Wanted, 1,500 a year: a ring nut that clamps the inner ring of a crossed roller bearing on a robot joint's output, and helps to keep the bearing's grease in without rubbing. Measured forwards from the bearing's front face, the output has a 39 × 0.5 mm thread up to 2.5 mm, where the robot's limb seats and may cover the nut; the inner ring's face runs from 40 to 43.6 mm across, and the outer ring, flush with it, stands still. A fixed cap, fitted after the nut, surrounds it with a bore of 47.3 mm up to 1.1 mm and of 45.7 mm from there to 2.2 mm, and a tilting moment of 20 N·m loads the bearing by about 880 N.

The nut turns with the inner ring and must not touch the outer one. Its clamping face therefore ends at 43.5 mm, and beyond that it stands back by 0.2 mm.

Since the cap goes on later, the nut can have a collar wider than the cap's mouth. The collar is 47 mm across and the front part 45.4 mm, so both run with a 0.15 mm gap, and an axial gap of 0.3 mm joins the two. Packed with grease, this bent gap holds the bearing's grease without rubbing.

At 2.2 mm long it stays 0.3 mm below the limb and has about four turns of thread, ample for 880 N. Medium thread lock keeps it from working loose as the joint reverses. It is turned from 42CrMo4, with thread and clamping face in one chucking so that it presses evenly. Four holes of 1.5 mm for a pin spanner are blind, 1.2 mm deep, because through holes would let the grease out.

The model, in FreeCAD:

```python
"""Bearing nut. Z runs forwards along the output's axis; the bearing's front face, from which the brief measures, is at Z = 62."""

import math
import FreeCAD as App
import Part
from FreeCAD import Vector

OUTPUT_BEARING, OUTPUT_BEARING_AT = (40, 51, 5), 57
CARRIER_2_D = 43.5
NUT_THREAD = 39
NUT_D, NUT_END, SPANNER_HOLE, SPANNER_DEPTH = 45.4, 64.2, 1.5, 1.2
NUT_FACE_D, NUT_STEP = CARRIER_2_D, 0.2  # the nut clamps the inner ring only, and stands back from the outer ring
NUT_COLLAR_D = 47
NUT_COLLAR_END = 62.8


def polar(r, angle):
    return r * math.cos(math.radians(angle)), r * math.sin(math.radians(angle))


def pattern(r, count, first=0):
    return [polar(r, first + 360 * k / count) for k in range(count)]


SPANNER_HOLES = pattern((NUT_THREAD + NUT_D) / 4, 4)
BEARING_END = OUTPUT_BEARING_AT + OUTPUT_BEARING[2]


def chamfered(points):
    """The corners of a closed half section; a third number on a corner is its chamfer."""
    out = []
    for k, (r, z, *c) in enumerate(points):
        for other in (points[k - 1], points[(k + 1) % len(points)]) if c else ():
            share = c[0] / math.dist((r, z), other[:2])
            out.append((r + (other[0] - r) * share, z + (other[1] - z) * share))
        if not c:
            out.append((r, z))
    return out


def revolved(points):
    corners = [Vector(r, 0, z) for r, z in chamfered(points)]
    section = Part.Face(Part.makePolygon(corners + corners[:1]))
    return section.revolve(Vector(0, 0, 0), Vector(0, 0, 1), 360)


def holes(places, d, start, end, point=0):
    """Holes from start to end, with the drill's point beyond the end."""
    way = math.copysign(1, end - start)
    drill = revolved([(0, start), (d / 2, start), (d / 2, end), (0, end + way * point)])
    return [drill.translated(Vector(x, y, 0)) for x, y in places]


def drill_point(d):
    return d / 2 / math.tan(math.radians(70))


NUT_PROFILE = [(NUT_THREAD / 2, BEARING_END, 0.1), (NUT_FACE_D / 2, BEARING_END), (NUT_FACE_D / 2 + NUT_STEP, BEARING_END + NUT_STEP), (NUT_COLLAR_D / 2, BEARING_END + NUT_STEP, 0.1),
               (NUT_COLLAR_D / 2, NUT_COLLAR_END, 0.1), (NUT_D / 2, NUT_COLLAR_END), (NUT_D / 2, NUT_END, 0.1), (NUT_THREAD / 2, NUT_END, 0.1)]

nut = revolved(NUT_PROFILE)
nut = nut.cut(holes(SPANNER_HOLES, SPANNER_HOLE, NUT_END, NUT_END - SPANNER_DEPTH, point=drill_point(SPANNER_HOLE)))

result = nut
Part.show(result)
```
